Each finger of a small robot hand has a folded steel base, and pins cross it to carry the finger's hinge and a cord roller. The base is 15.86 mm wide outside, with walls 1.21 mm thick and reamed holes of 2.5 mm in line. At the hinge, two 0.91 mm plates swing on the pin, each 0.2 mm inside a wall, and load it with about 100 N together when the grip stalls. The roller puts up to 40 N on its own pin, midway between the walls. Motion is slow, through 28 degrees. Folding and paint can add up to 0.3 mm to the width. A technician must be able to take the pin out with hand tools. With six in each hand, we need 600 a year.

A pin that must come out again wants a head at one end and a spring clip at the other. The head is 4 mm across and 0.6 mm thick. The clip's groove is 1.9 mm in diameter and begins 16.21 mm from the head, which leaves 0.35 mm over the nominal width for folding and paint.

The shank is 2.45 mm, a running fit in the 2.5 mm holes. Each swinging plate puts 50 N on it about 1.3 mm from the middle of its wall. That makes 65 N mm, or 45 MPa in bending. The roller's 40 N at mid-span gives at most 40 x 14.7 / 4 = 147 N mm, or 102 MPa, which free-cutting brass still carries.

The pin is turned and grooved from bar, then nickel plated. A small chamfer at the tip helps it into the holes.

CAD program (FreeCAD, mm):

```python
"""Root pin."""

import FreeCAD as App
import Part
from FreeCAD import Vector

THIN = 0.91  # the finger's swinging plates
RUN = 0.05  # off the shaft of a running fit
SHEET_PLAY = 0.35
PIN_D = 2.5
PIN_HEAD = (4, 0.6)
TIP_GAP = 9
FINGER_GAP = 0.2
CHANNEL_T = 1.21
TIP_IN = TIP_GAP / 2
MIDDLE_IN = TIP_IN + THIN + FINGER_GAP
CHANNEL_IN = MIDDLE_IN + THIN + FINGER_GAP
CLIP = {1.9: (4.5, 0.5), 3.2: (7, 0.6), 5: (11, 0.7)}  # DIN 6799, by groove: across, thick


def stepped(start, *steps):
    """A turned piece along Z: where it starts, then each step's diameter and end."""
    cylinders, z = [], start
    for d, end in steps:
        cylinders.append(Part.makeCylinder(d / 2, end - z, Vector(0, 0, z)))
        z = end
    return cylinders[0].multiFuse(cylinders[1:]).removeSplitter()


def ends(shape):
    """The round edges of both end faces."""
    box = shape.BoundBox
    circles = [e for e in shape.Edges if isinstance(e.Curve, Part.Circle)]
    return [e for e in circles
            if min(abs(e.Curve.Center.z - box.ZMin), abs(e.Curve.Center.z - box.ZMax)) < 0.01]


grip = 2 * (CHANNEL_IN + CHANNEL_T)

groove = grip + SHEET_PLAY
clip_end = groove + CLIP[1.9][1] + RUN
pin = stepped(-PIN_HEAD[1], (PIN_HEAD[0], 0), (PIN_D - RUN, groove), (1.9, clip_end), (PIN_D - RUN, clip_end + 0.7))
pin = pin.makeChamfer(0.2, ends(pin))

result = pin
Part.show(result)
```
